Four of these brackets, 80,000 a year, hold the side edges of a 1.5 kg sheet-steel heat shield above a generator's alternator, close under a hot muffler. Each stands on the alternator's round steel shell, 282 mm across and 3.42 thick, and offers the shield a level seat 167.5 mm above the shaft's axis, where an M6 stud points down 100 mm to the side of that axis; its nut is tightened from below. Take 50 N up or down at the stud for shaking at 60 Hz, and expect the bracket's place on the shell to scatter by about 1 mm.

The stud hangs out beyond the shell's crown, so the bracket is a short cantilever, and an upright web carries it best.

The web is 2.66 thick and stands on the shell between 41 and 66 from the axis, its foot cut to the shell's radius of 141 for a weld. At 66 it is still about 30 deep. There 50 N on a lever of 34 gives 1700 / (2.66 x 30² / 6) = 4 MPa.

A pad 26 wide is bent from the web's top. The stud sits 14 from the web, so the pad sees 700 / (26 x 2.66² / 6) = 23 MPa. The underside stays open for the nut.

The weld is tried harder than the web. The stud is 15.3 from the web's middle, so the 50 N also bends the web sideways at its foot, which is only 25 long. Standing free, the foot would see 765 / (25 x 2.66² / 6) = 26 MPa; the bolted shield keeps the web's top from swaying, which halves that to 13. The lever of 46.5 to the middle of the foot adds 2325 / (2.66 x 25² / 6) = 8, which makes 21 MPa. A fillet along both faces of the web bears roughly 25 either way under endless shaking, one along a single face much less, so both faces must be welded.

The hole is 9 for a 6 mm stud, which takes up 1.5 of scatter each way. Turned round, the same piece serves the other side of the shell. It is blanked and bent from S235, which welds readily, and painted with the shell.

CAD program (OpenSCAD, mm):

```openscad
// Shield arm.

$fn = 96;

GAUGE_16 = 1.52;
GAUGE_12 = 2.66;
CORNER_R = 2;
FRAME_T = GAUGE_16;
AXIS_Z = 245;
SHELL_R = 141;
SHIELD_Z = 414;
SHIELD_UNDER = SHIELD_Z - FRAME_T;
ARM_Y = 100;
ARM_PAD = 13;
ARM_SEAT = [41, 66];
CLEARANCE_8 = 9;

t = GAUGE_12;
top = SHIELD_UNDER - AXIS_Z;
tip = ARM_Y + ARM_PAD;
root = ARM_SEAT[0];
toe = ARM_SEAT[1];
web = -ARM_PAD - t - 1;
fold = top - t - 4.5;
bend_r = 3.5;
eps = 0.01;

function unit(v) = v / norm(v);

// The arc of radius r that rounds corner b between a and c
function corner(a, b, c, r, steps = 24) =
    r == 0 ? [b] :
    let (
        u = unit(a - b),
        v = unit(c - b),
        half = acos(u * v) / 2,
        centre = b + unit(u + v) * r / sin(half),
        start = b + u * r / tan(half) - centre,
        from = atan2(start[1], start[0]),
        sweep = sign(cross(-u, v)) * (180 - 2 * half)
    )
    [for (i = [0 : steps])
        centre + r * [cos(from + sweep * i / steps), sin(from + sweep * i / steps)]];

// A polygon through [u, v, radius]
module outline(points) {
    n = len(points);
    p = [for (q = points) [q[0], q[1]]];
    polygon([
        for (i = [0 : n - 1])
            each corner(p[(i + n - 1) % n], p[i], p[(i + 1) % n], points[i][2])
    ]);
}

// The upright plate, seated on the shell
module web_plate() {
    translate([web, 0, 0])
        rotate([90, 0, 90])
            linear_extrude(t)
                difference() {
                    outline([
                        [root, 0, 0],
                        [toe, 0, 0],
                        [toe, sqrt(SHELL_R^2 - toe^2) + 6, 5],
                        [tip, fold - 10, 5],
                        [tip, fold, 0],
                        [root, fold, 5]
                    ]);
                    circle(SHELL_R, $fn = 720);
                }
}

// The bend and the pad, run 1 mm down into the web
module pad() {
    translate([0, tip, 0])
        rotate([90, 0, 0])
            linear_extrude(2 * ARM_PAD)
                outline([
                    [web, fold - 1, 0],
                    [web, top, bend_r + t],
                    [ARM_PAD, top, 0],
                    [ARM_PAD, top - t, 0],
                    [web + t, top - t, bend_r],
                    [web + t, fold - 1, 0]
                ]);
}

// Rounds the two free corners of the pad
module corner_cuts() {
    for (side = [0, 1])
        translate([0, ARM_Y, top - t - eps])
            mirror([0, side, 0])
                translate([ARM_PAD - CORNER_R, ARM_PAD - CORNER_R, 0])
                    linear_extrude(t + 2 * eps)
                        difference() {
                            square(CORNER_R + eps);
                            circle(CORNER_R);
                        }
}

// Welded across the shell; its pad takes a stud near the heat shield's edge, at x = 0
difference() {
    union() {
        web_plate();
        pad();
    }
    corner_cuts();
    translate([0, ARM_Y, top - t - eps])
        cylinder(d = CLEARANCE_8, h = t + 2 * eps);  // wide for the scatter of the welds
}
```
